Two of these blades turn with the roller of a robot vacuum and flick dirt off a hard floor into the duct, which makes 6,000 a year. Each is carried by a slot along a 204 mm aluminium core; by distance from the roller's axis, the slot is 6.2 mm wide from 8 to 11 mm and narrows to a 3.2 mm mouth from there to the rim at 12.9 mm. Once the blades are in, a cap glued on each end of the core shuts the slots. The floor lies 26 mm from the axis and must be wiped at 1,150 rpm, while the nearest fixed edge stands at 28.4 mm.

A blade that strikes the floor 19 times a second has to be tough and elastic. TPU is both, and the constant section makes it an extruded profile, sawn to the core's 204 mm.

The foot is 5.8 mm wide and 2.6 mm thick, to slide into the slot endwise with 0.4 mm of play in width and in thickness. An extruded profile needs that much: TPU of this size varies by about 0.2 mm either way, so a foot of 6.1 mm could come out at 6.3 mm and jam in the 6.2 mm slot. The largest foot is now 6 mm by 2.8 mm and still slides in. Nearly all the play in thickness lies on the side toward the axis, so that it doesn't move the tip out toward the fixed edge. The caps keep the blade from sliding out again, and it can't pull out through the 3.2 mm mouth. The pull is small anyway: 11.4 g at a mean radius of 15.4 mm and 120 rad/s gives about 2.5 N.

The blade leaves the foot 2.6 mm thick, which clears the slot's mouth, and tapers to 1.2 mm at the tip. The thick root throws the dirt, and the thin tip gives way. The tip reaches 27.5 mm from the axis: it bites 1.5 mm into the floor line and still passes the fixed edge by 0.9 mm. If the floor pushes the foot 0.35 mm in, to the bottom of its slot, 1.15 mm of the bite is left.

The model, in CadQuery:

```python
"""Roller flap."""

import cadquery as cq

ROLLER_AT, ROLLER_BITE, ROLLER_HALF, CORE_D = (-132, 26), 1.5, 102, 26  # the roller's axis in the robot (x, height above the floor), the blade's bite past the floor line, the core's half length and its diameter
ROLLER_D = 2 * (ROLLER_AT[1] + ROLLER_BITE)
FLAP = (2.6, 1.2)


def strip_section(neck, tip):
    """A strip that slides into a slot of the core."""
    r = CORE_D / 2
    half = [(r - 4.65, 2.9), (r - 2.05, 2.9), (r - 2.05, neck / 2), (ROLLER_D / 2, tip / 2)]  # the foot has 0.4 of play in the slot, as an extruded profile varies by 0.2 either way
    return half + [(x, -y) for x, y in reversed(half)]


def strip(neck, tip):
    return cq.Workplane("XY").polyline(strip_section(neck, tip)).close().extrude(ROLLER_HALF, both=True)


result = strip(*FLAP)
```
